Design the cover that closes the back of a servo motor, seals it against dust and splashes and carries two cable glands. From its seating face, the housing has a 56 mm opening, M3 threads on a 70 mm circle at 60, 120, 240 and 300 degrees, and a gasket 62 x 56 x 1.5; the glands are M12 at radius 17 mm and 135 degrees, with a locknut 15 mm across flats, and M8 at radius 19.5 mm and 270 degrees, both with threads 6 mm long and locknuts 2.8 mm thick. Inside, slack leads lie round the shaft's end, where a 14 mm washer and screw head turn at 4,000 rpm from 6 mm ahead of the face to 2 mm behind it, next to a resolver face 6 mm ahead, whose 20 mm rotor turns with them inside a fixed stator; 500 a year are wanted, within 80 mm square.

The leads must not touch the turning shaft end, so the cover has a collar of its own: 22 mm outside, 16 mm in the bore, ending 0.5 mm from the resolver. The 14 mm washer turns inside it with 1 mm to spare. One side of the collar is flat, to clear the M12 locknut by 0.2 mm. That flat lies 9.3 mm from the axis; if it ran on to the collar's end, the resolver's turning rotor, 10 mm in radius, would stand out 0.7 mm past it, and a lead could rub there. So the flat is only 4 mm high, from the pocket's floor, and beyond it the collar's foot reaches out to 10.5 mm and covers the rotor. The locknut goes in before its gland: past the foot, where its corners, 25.9 mm from the axis, clear the pocket's wall at 26.5 mm, then onto the floor and 1 mm inward to its hole. The gland is screwed into it from outside, while the flat keeps it from turning.

The cover is milled from 6061 plate, the inside first, so that collar, centring lip and gasket recess come from one setting. In that setting a T-slot cutter also cuts the locknut's flat, 1.2 mm deep behind the collar's foot. The recess is 1.2 mm deep: the 1.5 mm gasket is squeezed by a fifth when metal meets metal, and has room to spread outward.

The cover is 7 mm thick behind its seating face, enough to sink the M3 heads 3.2 mm. Inside, it is pocketed to a 2.5 mm floor, so the 6 mm gland threads pass through and still fill their locknuts. The outline is an octagon 71 mm across, with a shallow scallop in one edge.

The model, in CadQuery:

```python
"""Rear cover."""

import math
import cadquery as cq

FRONT_L, MAIN_L, REAR_L = 41, 130, 17
REAR_Z = FRONT_L + MAIN_L
EDGE = 0.4
M3_CLEAR = 3.4
RESOLVER_Z = 166
RESOLVER_L = 16
COVER, COVER_T, COVER_FLAT, COVER_R = 71, 7, 41, 3
SCALLOP_R, SCALLOP_DEPTH, SCALLOP_Y = 7, 1.5, 10
GASKET_RECESS_D = 64.8
GASKET_RECESS_L = 1.2
COVER_Z = REAR_Z + REAR_L
COVER_PCD, COVER_ANGLES = 70, (60, 120, 240, 300)
COVER_CBORE = 6
COVER_CBORE_L = 3.2
COVER_LIP_D, COVER_LIP_L, COVER_POCKET_D, COVER_FLOOR = 55.8, 2, 53, 2.5
POWER_GLAND = {"thread": 12, "pitch": 1.5, "spanner": 14, "high": 19, "hexagon": 4.6, "neck": 11.6, "seal": 9.1, "bore": 7.3, "locknut": 15}
SIGNAL_GLAND = {"thread": 8, "pitch": 1, "spanner": 11, "high": 14, "hexagon": 3.5, "neck": 8.6, "seal": 6.6, "bore": 5.4, "locknut": 11}
GLAND_CLEAR = 0.3
POWER_AT, POWER_ANGLE, SIGNAL_AT, SIGNAL_ANGLE = 17, 135, 19.5, 270
GUARD_D, GUARD_BORE, GUARD_GAP, LOCKNUT_PLAY = 22, 16, 0.5, 0.2  # a collar that keeps the slack leads off the turning end of the shaft
GUARD_L = COVER_Z - RESOLVER_Z - RESOLVER_L - GUARD_GAP
GUARD_FLAT = POWER_AT - POWER_GLAND["locknut"] / 2 - LOCKNUT_PLAY  # beside the power gland's locknut
GUARD_FOOT, NUT_ROOM_L = 10.5, 4  # the collar's foot covers the resolver's rotor; the locknut slides in behind it


def polar(r, angle):
    return r * math.cos(math.radians(angle)), r * math.sin(math.radians(angle))


def circle_of(pcd, angles):
    return [polar(pcd / 2, a) for a in angles]


def cover_corners():
    side, flat = COVER / 2, COVER_FLAT / 2
    return [(x * c - y * s, x * s + y * c) for c, s in ((1, 0), (0, 1), (-1, 0), (0, -1)) for x, y in ((side, flat), (flat, side))]


OUTLETS = [(polar(POWER_AT, POWER_ANGLE), POWER_GLAND["thread"] + GLAND_CLEAR), (polar(SIGNAL_AT, SIGNAL_ANGLE), SIGNAL_GLAND["thread"] + GLAND_CLEAR)]

scallop = (
    cq.Workplane("XY")
    .center(COVER / 2 + SCALLOP_R - SCALLOP_DEPTH, SCALLOP_Y)
    .circle(SCALLOP_R)
    .extrude(COVER_T)
)
cover = (
    cq.Workplane("XY")
    .polyline(cover_corners())
    .close()
    .extrude(COVER_T)
    .edges("|Z")
    .fillet(COVER_R)
    .cut(scallop)
    .faces("<Z or >Z")
    .edges()
    .chamfer(EDGE)
)

lip = cq.Workplane("XY").circle(COVER_LIP_D / 2).extrude(-COVER_LIP_L)
gasket_recess = cq.Workplane("XY").circle(GASKET_RECESS_D / 2).circle(COVER_LIP_D / 2).extrude(GASKET_RECESS_L)
pocket = (
    cq.Workplane("XY", origin=(0, 0, COVER_T - COVER_FLOOR))
    .circle(COVER_POCKET_D / 2)
    .extrude(-(COVER_T + COVER_LIP_L))
)
cover = cover.union(lip).faces("<Z").edges().chamfer(EDGE).cut(gasket_recess).cut(pocket)

# the collar, drawn with its flats towards +X and then turned to the power gland
guard_h = GUARD_L + COVER_T - COVER_FLOOR
foot_flat = cq.Workplane("XY", origin=(GUARD_FOOT, 0, -GUARD_L)).box(GUARD_D, GUARD_D, guard_h, centered=(False, True, False))
# the locknut's flat, undercut behind the foot
nut_room = cq.Workplane("XY", origin=(GUARD_FLAT, 0, COVER_T - COVER_FLOOR - NUT_ROOM_L)).box(
    GUARD_D / 2, GUARD_D, NUT_ROOM_L, centered=(False, True, False)
)
bore = cq.Workplane("XY", origin=(0, 0, -GUARD_L)).circle(GUARD_BORE / 2).extrude(guard_h)
guard = (
    cq.Workplane("XY", origin=(0, 0, -GUARD_L))
    .circle(GUARD_D / 2)
    .extrude(guard_h)
    .cut(foot_flat)
    .faces("<Z")
    .edges()
    .chamfer(EDGE / 2)
    .cut(bore)
    .cut(nut_room)
    .rotate((0, 0, 0), (0, 0, 1), POWER_ANGLE)
)
cover = cover.union(guard)

cover = (
    cover.faces(">Z")
    .workplane(origin=(0, 0, COVER_T))
    .pushPoints(circle_of(COVER_PCD, COVER_ANGLES))
    .cboreHole(M3_CLEAR, COVER_CBORE, COVER_CBORE_L, COVER_T)
)
for at, hole in OUTLETS:
    cover = cover.faces(">Z").workplane(origin=(0, 0, COVER_T)).pushPoints([at]).hole(hole, COVER_FLOOR)

result = cover
```
